A rover's plastic wheel is too wide to be screwed straight to its small steel hub, so a disc joins the two. Datum: the wheel's axis.

1. Hub, behind the disc: 34 mm in diameter, with a 12 mm spigot through the centre and five M4 threads on a 12.5 mm radius.
2. Wheel, in front: five M4 screws on a 33 mm radius, halfway in angle between the hub's. They are driven from outside, and the disc must hold their threads. Round the spigot the wheel is hollow, with room for the heads of the hub's screws.
3. The wheel centres itself on the hub's spigot.
4. Peak torque is 10 N m. The tyre, 95 mm in radius, also takes 175 N upward and 105 N sideways.
5. Behind the disc, at least 10 mm is free.

We need 800 a year, for outdoor use.

The screws decide most of this part. At 10 N m the hub's five screws share 10 / 0.0125 = 800 N, or 160 N each, and the wheel's five take about 61 N each. Both are small for M4, so I choose flat sheet: 2 mm S235, laser-cut and powder coated. The side load also bends it, with 105 × 95, about 10,000 N mm, and that is still to be tested.

The disc is 84 mm in diameter. That leaves 9 mm from the wheel screws' centres to the edge, enough for pressed-in nuts. They go in from behind, where there is room, through 5.4 mm holes. The wheel can then be changed from outside while disc and hub stay on the shaft.

The centre hole is 12.5 mm, loose on the 12 mm spigot. A close fit would gain nothing, as the wheel finds its own centre there. The hub screws have 4.8 mm holes.

CAD program (build123d, mm):

```python
"""Wheel disc."""

from build123d import *

PLATE = 2
CLEAR = {2.5: 2.9, 3: 3.4, 4: 4.8, 5: 5.8}  # M4 and M5 are coarse, for the powder coat
CLINCH_HOLE = {3: 4.2, 4: 5.4, 5: 6.4}
DISC_D = 84
SECTORS = 5
WHEEL_SCREW_R = 33
SPIGOT_D = 12
HUB_SCREW_R = 12.5

with BuildPart() as disc:
    with BuildSketch():
        Circle(DISC_D / 2)
        Circle(SPIGOT_D / 2 + 0.25, mode=Mode.SUBTRACT)
        with PolarLocations(HUB_SCREW_R, SECTORS, 180 / SECTORS):
            Circle(CLEAR[4] / 2, mode=Mode.SUBTRACT)
        with PolarLocations(WHEEL_SCREW_R, SECTORS):
            Circle(CLINCH_HOLE[4] / 2, mode=Mode.SUBTRACT)
    extrude(amount=PLATE)

result = disc.part
```
